A linear carriage is shipped without its rail. This part fills the rail's place, so that the balls stay put in the post and during assembly. 100,000 a year.

- Datum: x from the rail's middle, z from the carriage's underside.
- The rail it replaces: 20 mm head, top at z 9.5, 45° corners, four grooves of 1.63 mm radius centred at x ±10.13, z 9.23 and 3.77.
- Balls: 3.175 mm, in rows at x ±10.1, z 9.2 and 3.8.
- Rubber lips at both ends have the rail's profile, 0.15 mm smaller all round. They start 47.4 mm apart and must hold the part in.
- Rubber lips below reach up to z 1.6 and should not be bent in storage.
- The user pushes it out with the end of the rail, by hand, in either direction.

The simplest shape that holds the balls is the rail's own head, so the keeper copies it, grooves included, 0.05 mm smaller all round. It is then 0.1 mm larger than the end lips' opening. At 46.4 mm long it sits between the lips, which hold it in until the rail pushes.

Both ends taper by 0.3 mm over the last 1 mm. That makes them smaller than the lips' opening, so they enter and spread the rubber instead of catching it.

The underside stops at z 3.8, well above the lower lips, which stay relaxed in storage.

It is injection moulded in polypropylene, which is tough enough for a part used once or twice. A hollow 13.6 mm wide and 4.2 mm deep from below leaves 1.45 mm over the top, so the middle does not sink. The sides stay 3.2 mm thick between the grooves, over twice as much, and will sink a little. If they shrink by 1% more than the roof, that takes 0.03 mm off each flank, out of the 0.1 mm by which the lips hold it. The first mouldings should be measured across the flanks.

The part in FreeCAD (millimetres):

```python
"""Keeper. Hollow plastic stand-in for the rail's head; the rail pushes it out when the carriage is fitted."""

from math import cos, radians, sin, tan
import FreeCAD as App
import Part
from FreeCAD import Vector

RAIL_W = 20
RAIL_H = 15.5
GROUND_GAP = 6
RAIL_TOP = RAIL_H - GROUND_GAP
WAIST_W = 15.3
SHOULDER_H = 1.8
BALL, GROOVE_R, CONTACT = 3.175, 1.63, 45
ROW_X, ROW_MID, ROW_GAP = 10.1, 6.5, 5.4
LENGTH = 29
CAP_L = 8.7
DRAFT = 0.5
CORE_R = 0.8
KEEPER_L, KEEPER_Z, ARCH_W, ARCH_Z = LENGTH + 2 * CAP_L, 3.8, 7.6, 5.4
HOLLOW_W, HOLLOW_H, END_WALL = 13.6, 4.2, 1.6
KEEPER_PLAY, NOSE, NOSE_L = 0.05, 0.3, 1  # its tapered ends open the lips
SIDES = (1, -1)
CIRCUITS = [(side, level) for side in SIDES for level in SIDES]


def off_row(side, level, distance=0, angle=0):
    """Place in the cross-section, at a distance outward from the centre of a loaded row."""
    return (side * (ROW_X + distance * cos(radians(angle))),
            ROW_MID + level * (ROW_GAP / 2 + distance * sin(radians(angle))))


RAIL_GROOVES = [off_row(*circuit, GROOVE_R - BALL / 2, CONTACT) for circuit in CIRCUITS]


def both_sides(half):
    """A symmetric outline from the corners of its right half."""
    return [*half, *[(-x, y) for x, y in reversed(half)]]


def polygon_face(corners):
    """A flat face on XY from its corners."""
    points = [Vector(x, y, 0) for x, y in corners]
    return Part.Face(Part.makePolygon(points + points[:1]))


def rail_section(grow):
    """The rail's head and waist, grown all round."""
    x, waist, low, high = RAIL_W / 2, WAIST_W / 2, ROW_MID - SHOULDER_H / 2, ROW_MID + SHOULDER_H / 2
    corners = [(waist, -GROUND_GAP), (waist, low - (x - waist)), (x, low), (x, high), (x - (RAIL_TOP - high), RAIL_TOP)]
    section = polygon_face(both_sides(corners)).makeOffset2D(grow, 2)  # 2: sharp corners
    for gx, gy in RAIL_GROOVES:
        groove = Part.makeCircle(GROOVE_R - grow, Vector(gx, gy, 0))
        section = section.cut(Part.Face(Part.Wire(groove)))
    return section.Faces[0].OuterWire


def hollow_section(inset, z):
    """The hollow's rounded outline, drawn in by its draft."""
    x, y = HOLLOW_W / 2 - CORE_R, KEEPER_L / 2 - END_WALL - CORE_R
    core = polygon_face(both_sides([(x, -y), (x, y)]))
    return core.makeOffset2D(CORE_R - inset).Faces[0].OuterWire.translated(Vector(0, 0, z))


sections = [
    rail_section(-KEEPER_PLAY - taper).translated(Vector(0, 0, y))
    for y, taper in ((KEEPER_L / 2, NOSE), (KEEPER_L / 2 - NOSE_L, 0), (NOSE_L - KEEPER_L / 2, 0), (-KEEPER_L / 2, NOSE))
]
arch = Part.makeBox(ARCH_W, KEEPER_L, ARCH_Z, Vector(-ARCH_W / 2, -KEEPER_L / 2, 0))
above = Part.makeBox(2 * RAIL_W, 2 * KEEPER_L, RAIL_H, Vector(-RAIL_W, -KEEPER_L, KEEPER_Z))
hollow = Part.makeLoft(
    [
        hollow_section(0, KEEPER_Z),
        hollow_section(HOLLOW_H * tan(radians(2 * DRAFT)), KEEPER_Z + HOLLOW_H),
    ],
    True,
    True,
)
keeper = (
    Part.makeLoft(sections, True, True)
    .rotated(Vector(0, 0, 0), Vector(1, 0, 0), 90)
    .cut(arch)
    .common(above)
    .cut(hollow)
)

result = keeper
Part.show(result)
```
